Under our bench machine there's an air opening, 90 x 110 mm, in a flat steel base plate 260 mm wide. I need a cover for it that lets the fan breathe but keeps out a 12 mm test finger and catches anything that drops through. Leave at least 30 cm² of free air path.

Datum is the opening's centre on the plate's underside, x across, y to the rear. The plate has M4 threads at (±70, ±60). Screw heads hang below it: 7.6 mm at (±72, -46.5) and (±90, 93.5), 12 mm across; 5 mm at (±100, -44.5), (±119, -82.5) and (±119, 85.5), 8.5 mm across. Rubber feet, 46 mm across, stand at (±106, ±120.5), and the bench is 32 mm below the plate. 300 a year.

A shallow channel does all of this: closed at the sides and below, open at front and rear. It is lasered and bent from 1.5 mm DC01 sheet and painted, which needs no tool at this volume.

The floor hangs 8 mm below the plate. That clears the 7.6 mm heads and is too narrow for a 12 mm finger. The two ends are 249 mm wide inside, so they pass about 40 cm², or 38 cm² past the heads near the rear end. The narrowest place is the gap round the opening's edge, with just over 30 cm².

At 252 mm wide, the side flanges stand outside the heads at x = 119 and reach up to the plate. At 188 mm long, the pan ends 3.5 mm short of the feet. Four 4.5 mm holes match the threads. Each M4 x 16 screw also needs a spacer sleeve, 8 mm long and 8 mm across, between floor and plate. Without it, tightening the screws would pull the thin floor up against the 7.6 mm heads and take the air gap below 30 cm².

The model, in CadQuery:

```python
"""Pan. Covers the air inlet; air enters at its open ends."""

import cadquery as cq

T = 1.5
BEND = 2
BEND_OUT = BEND + T
DEPTH = 325
PAN_W, PAN_L, PAN_GAP = 252, 188, 8
CLEAR = {3: 3.4, 4: 4.5, 5: 5.5, 6: 6.6, 8: 8.2, 10: 10.5}


def grid(width, length, x=0, y=0):
    """The four corners of a rectangle about (x, y)."""
    return [(x + u * width / 2, y + v * length / 2) for v in (-1, 1) for u in (-1, 1)]


PAN_SCREWS = grid(140, 120, y=DEPTH / 2)

inside = (
    cq.Workplane("XY", origin=(0, 0, -PAN_GAP))
    .box(PAN_W - 2 * T, PAN_L, PAN_GAP, centered=(True, True, False))
    .edges("|Y and <Z")
    .fillet(BEND)
)

pan = (
    cq.Workplane("XY", origin=(0, 0, -PAN_GAP - T))
    .box(PAN_W, PAN_L, PAN_GAP + T, centered=(True, True, False))
    .edges("|Y and <Z")
    .fillet(BEND_OUT)
    .cut(inside)
)

screw_holes = (
    cq.Workplane("XY", origin=(0, 0, -PAN_GAP))
    .pushPoints([(x, y - DEPTH / 2) for x, y in PAN_SCREWS])
    .circle(CLEAR[4] / 2)
    .extrude(-2 * T)
)

result = pan.cut(screw_holes)
```
